- Last housing of a welding arm: it bends ±120° in a fork and holds the drive that twists the tool.
- Datum: wrist centre, x toward the tool, y along the bend axis.
- Fork: cheeks at y ±37, closed 82 behind the centre.
- Bend reducer output: 42 mm register, face at y 30, six M4 on a 26 circle.
- Opposite: a gear cartridge, 50 mm register, seat at y −27.5, four M4 on a 42 circle.
- Along x: a second cartridge, 33 mm, seat at x 46.5, four M3 on a 39 circle; then the twist reducer, 46 mm body, 64 mm flange at x 80, six M3 on a 56 circle.
- The mitre gears meet at the centre and run in grease.
- 43 N m peak in bend; 180 N at the tool face, x 108.
- 120 yearly; light.

Everything here is bores on two crossing axes, so the body is a 78 mm drum with a 72 mm nose. It is sand-cast in A356 with the bores cored, then machined so that the axes meet where the gears need them. Machined sides at ±34 leave 3 mm to each cheek.

The bend output's screws can only go in from the opposite side. The cross bore is therefore 34 mm: six M4 heads on a 26 circle span 33. It stops at a 9 mm web, which the screws clamp to the reducer.

Along the nose the bores step down from 65 to 46 to 33, so each unit goes in from the front in turn. Round the 65 recess the wall is 3.5 mm. That part only shields the reducer's flange, which is screwed to the thicker metal behind.

A plugged M6 hole at the back feeds grease to the gears, and a drilled mark on the nose serves for zeroing.

CAD program (build123d, mm):

```python
"""Wrist body."""

import math
from collections import namedtuple
from functools import cache
from build123d import *

PITCH = {3: 0.5, 4: 0.7, 5: 0.8, 6: 1, 8: 1.25, 10: 1.5, 12: 1.75, 16: 2, 20: 1.5, 22: 1.5, 24: 3}  # M20 and M22 are fine threads
TAP_DRILL = {3: 2.5, 4: 3.3, 5: 4.2, 6: 5, 8: 6.8, 10: 8.5, 12: 10.2, 16: 14, 20: 18.5, 22: 20.5, 24: 21}
CLEAR = {3: 3.4, 4: 4.5, 5: 5.5, 6: 6.6, 8: 9, 10: 11, 12: 13.5, 16: 17.5}
LEAD = 0.5  # lead-in chamfer on seats and spigots
DRAFT = 1.5
STOCK = 3  # machining stock on castings
DRILL_POINT = 140
MIDDLE = [(0, 0)]


def ring(d, count, first=0):
    """Points on a bolt circle."""
    return [(d / 2 * math.cos(a), d / 2 * math.sin(a)) for k in range(count) for a in [math.radians(first + 360 * k / count)]]


def top(z, x=0, y=0):
    return Plane((x, y, z), (1, 0, 0), (0, 0, 1))


def near(y, x=0, z=0):
    """A face that looks toward -Y; its own x and y are X and Z."""
    return Plane((x, y, z), (1, 0, 0), (0, -1, 0))


def far(y, x=0, z=0):
    """A face that looks toward +Y; its own x and y are X and -Z."""
    return Plane((x, y, z), (1, 0, 0), (0, 1, 0))


def front(x, y=0, z=0):
    """A face that looks toward +X; its own x and y are Y and Z."""
    return Plane((x, y, z), (0, 1, 0), (1, 0, 0))


def rear(x, y=0, z=0):
    """A face that looks toward -X; its own x and y are -Y and Z."""
    return Plane((x, y, z), (0, -1, 0), (-1, 0, 0))


Cut = namedtuple("Cut", "kind on at size depth above core lead", defaults=(0, 0, 0))


def faced(on, size, above=2 * STOCK, at=MIDDLE, core=0):
    return Cut("mill", on, at, size, 0, above, core)


def pocket(on, size, depth, at=MIDDLE, core=0):
    return Cut("mill", on, at, size, depth, 0, core)


def seat(on, d, depth, at=MIDDLE, core=0):
    return Cut("seat", on, at, d, depth, 0, core, LEAD)


def drilled(on, at, d, depth):
    return Cut("drill", on, at, d, depth)


def blind(on, at, d, depth):
    return Cut("blind drill", on, at, d, depth)


def zero_mark(on):
    """The marks of two wrist links stand in line when their axis is at zero."""
    return blind(on, MIDDLE, 3, 1.2)


def tapped(on, at, m, depth):
    return Cut("tap", on, at, m, depth)


def drill_depth(cut):
    return cut.depth + 2 * PITCH[cut.size]


def spun(points):
    """A body of revolution about Z from (radius, z) corners."""
    return Solid.revolve(Face(Wire.make_polygon([(r, 0, z) for r, z in points])), 360, Axis.Z)


def cutter(cut):
    if isinstance(cut.size, tuple):
        with BuildSketch(top(-cut.depth)) as outline:
            RectangleRounded(*cut.size)
        return Solid.extrude(outline.sketch.face(), (0, 0, cut.depth + cut.above))
    r = cut.size / 2
    if cut.kind == "tap":
        core, floor = TAP_DRILL[cut.size] / 2, -drill_depth(cut)
        return spun([(0, 0), (r, 0), (r, -cut.depth), (core, -cut.depth), (core, floor), (0, floor - core / math.tan(math.radians(DRILL_POINT / 2)))])
    mouth = [(r + cut.lead, 0), (r, -cut.lead)] if cut.lead else [(r, cut.above)]
    return spun([(0, cut.above), *mouth, (r, -cut.depth), (0, -cut.depth)])


def machine(cuts):
    """Takes these features out of the part that is being built."""
    for cut in cuts:
        tool = cutter(cut)
        with Locations(*[cut.on.location * Pos(x, y) for x, y in cut.at]):
            add(tool, mode=Mode.SUBTRACT)


def disc(d, x=0, y=0):
    return Face(Wire.make_circle(d / 2, top(0, x, y)))


def drafted(flat, on, up, down=0, edge=0, draft=DRAFT):
    """A boss that rises from the parting plane both ways with draft; edge rounds its rims."""
    halves = []
    for way, high in ((1, up), (-1, down)):
        if high:
            half = Solid.extrude_taper(flat, (0, 0, high), draft)
            half = half.fillet(edge, half.faces().sort_by(Axis.Z)[-1].edges()) if edge else half
            halves.append(half if way > 0 else half.mirror(Plane.XY))
    return on * (halves[0].fuse(halves[1]) if len(halves) > 1 else halves[0])


def fused(*bodies):
    with BuildPart(mode=Mode.PRIVATE) as whole:
        for body in bodies:
            add(body)
    return whole.part


PARTING = near(0)  # the links' moulds part on the arm's middle plane
Wave = namedtuple("Wave", "od flange pcd screw count body depth nose face output out_pcd out_screw out_count")
WAVE_17 = Wave(79, 7, 71, 4, 6, 63, 2, 16, 24, 42, 26, 4, 6)
WAVE_14 = Wave(64, 6, 56, 3, 6, 46, 14, 12, 16, 30, 17, 3, 6)


def output_holes(unit):
    return ring(unit.out_pcd, unit.out_count, 180 / unit.out_count)


def flange_holes(wave):
    return ring(wave.pcd, wave.count, 180 / wave.count)


FOREARM_SIDE = 47
CHEEK_BEARING = (50, 65, 7)
CHEEK_BEARING_FROM = 41
WRIST_D, WRIST_SIDE, NOSE_D, NOSE_END, J6_FLANGE_X = 78, 34, 72, 100, 80
WRIST_BORE, WRIST_WEB, TRUNNION_FROM, SLEEVE_D = 34, 9, 28, 33
J5_OUTPUT_Y = FOREARM_SIDE + WAVE_17.flange - WAVE_17.face
SHIM_T, TRUNNION_FLANGE = 0.5, CHEEK_BEARING_FROM + CHEEK_BEARING[2]
TRUNNION_TO = TRUNNION_FLANGE + 3
SLEEVE_FLANGE = TRUNNION_TO - 4
TRUNNION_SINK, SLEEVE_SEAT = WRIST_SIDE - TRUNNION_FROM + SHIM_T, SLEEVE_FLANGE - SHIM_T
TRUNNION_SCREWS = ring(42, 4, 45)
SLEEVE_SCREWS = ring(39, 4, 45)
WRIST_CUTS = [
    faced(far(WRIST_SIDE), 94), seat(far(WRIST_SIDE), WAVE_17.output, WRIST_SIDE - J5_OUTPUT_Y),
    faced(near(-WRIST_SIDE), 94), seat(near(-WRIST_SIDE), CHEEK_BEARING[0], TRUNNION_SINK),
    pocket(near(TRUNNION_SINK - WRIST_SIDE), WRIST_BORE, WRIST_SIDE - TRUNNION_SINK + J5_OUTPUT_Y - WRIST_WEB),
    tapped(near(TRUNNION_SINK - WRIST_SIDE), TRUNNION_SCREWS, 4, 9.5), drilled(far(J5_OUTPUT_Y), output_holes(WAVE_17), CLEAR[4], WRIST_WEB),
    faced(front(NOSE_END), NOSE_D + 6, 8), pocket(front(NOSE_END), WAVE_14.od + 1, NOSE_END - J6_FLANGE_X),
    seat(front(J6_FLANGE_X), WAVE_14.body, J6_FLANGE_X - SLEEVE_SEAT), seat(front(SLEEVE_SEAT), SLEEVE_D, SLEEVE_SEAT - 2),
    tapped(front(J6_FLANGE_X), flange_holes(WAVE_14), WAVE_14.screw, 8)]
WRIST_PLUG = rear(-WRIST_D / 2)  # grease for the mitre gears
WRIST_HOLES = [tapped(WRIST_PLUG, MIDDLE, 6, 8), drilled(WRIST_PLUG, MIDDLE, 3, (WRIST_D - WRIST_BORE) / 2 + 1), zero_mark(far(NOSE_D / 2, NOSE_END - 4)),
               tapped(front(SLEEVE_SEAT), SLEEVE_SCREWS, 3, 9)]


@cache
def wrist_skin():
    nose = spun([(0, 0), (NOSE_D / 2 - 5, 0), (NOSE_D / 2 - 3, 48), (NOSE_D / 2 - 3, 70), (NOSE_D / 2, 76), (NOSE_D / 2, NOSE_END + STOCK - 1), (0, NOSE_END + STOCK + 2)])
    return fused(drafted(disc(WRIST_D), PARTING, WRIST_SIDE + STOCK, WRIST_SIDE + STOCK), front(0) * nose)


@cache
def wrist_room():
    r = WRIST_BORE / 2 - STOCK
    return fused(drafted(disc(2 * r), PARTING, WRIST_SIDE + 25, 17),
                 front(0) * spun([(0, 0), (r - 1, 0), (r - 1, SLEEVE_SEAT + STOCK), (r + 5, SLEEVE_SEAT + STOCK + 4), (r + 5, J6_FLANGE_X + 4), (r + 14, J6_FLANGE_X + 8), (r + 14, NOSE_END + 30), (0, NOSE_END + 32)]))


skin = wrist_skin()
room = wrist_room()
cuts = WRIST_CUTS + WRIST_HOLES

with BuildPart() as piece:
    add(skin)
    add(room, mode=Mode.SUBTRACT)
    machine(cuts)

result = piece.part
```
